A serving tray drops into a robot's carrier; this part stops its front edge. Datum: the lower front edge of the carrier plate; y back, z up.

The plate is 4 thick, with an 8 thick beam under it. Both are 26 wide here and end at y = 0. Both have holes for M4 x 20 countersunk screws from above, at y = 10 and 24.

The tray stands on the plate. Its rim lies between z = 14.5 and 17, and its edge rests 2 behind y = 0. Staff put it down up to 5 too far forward, and it must find its own place. The tray's notch for this part is 42 wide, and the tray's grips beside it reach 8 ahead of y = 0; don't stand out past them.

A guest may lean on top of it with 250 N, straight down. It gets washed with the carrier. 120 a year.

A lean ahead of the carrier's end tries to roll the clip off, so I give it a foot under the beam, 32 long and 8 thick. The foot levers against the beam at its heel, and the front screw takes 250 x 36/22, about 410 N, which an M4 holds easily. At that screw the foot sees 250 x 14/235 = 15 MPa. The screws end in threads cut through the foot, so there are no nuts to lose.

The upright is 8 thick, level with the tray's grips, and 26 wide like the carrier. It stands plain to z = 17.5, just above the rim. From there to its top at 23 it leans away by 3.2, at 30 degrees. With the 2 of play, that catches a tray set 5 too far forward.

It is milled from 6061, tumbled so that no edge cuts a hand, and anodised for washing.

The part in build123d (millimetres):

```python
"""Front clip. Built from the lower edge of the carrier's end; its foot lies under the beam."""

import math
from build123d import *

TRAY_L = 300
TRAY_FLANGE = 10
CARRIER_Z = 852
CLIP_W = 26
CLIP_TOP = 875
FRONT_CLIP_T = 8
FRONT_CLIP_L = 32
FRONT_CLIP_DROP = 16
CLIP_PLAY = 2
CLIP_LEAD = 3.2
CLIP_LEAD_ANGLE = 30
BEAM_T = 8
RIM_Y = TRAY_L / 2 - TRAY_FLANGE
CLIP_Y = RIM_Y + CLIP_PLAY
CLIP_SCREWS = [(0, -CLIP_Y + 10), (0, -CLIP_Y + 24)]
CLIP_KNEE = CLIP_TOP - CARRIER_Z - CLIP_LEAD / math.tan(math.radians(CLIP_LEAD_ANGLE))  # where the ramps begin

top = CLIP_TOP - CARRIER_Z
with BuildPart() as clip:
    with BuildSketch(Plane.YZ):
        Polygon((0, -BEAM_T), (0, CLIP_KNEE), (-CLIP_LEAD, top), (-FRONT_CLIP_T, top), (-FRONT_CLIP_T, -FRONT_CLIP_DROP),
                (FRONT_CLIP_L, -FRONT_CLIP_DROP), (FRONT_CLIP_L, -BEAM_T), align=None)
    extrude(amount=CLIP_W / 2, both=True)
    with Locations(*[(x, y + CLIP_Y) for x, y in CLIP_SCREWS]):
        Hole(4 / 2)

result = clip.part
```
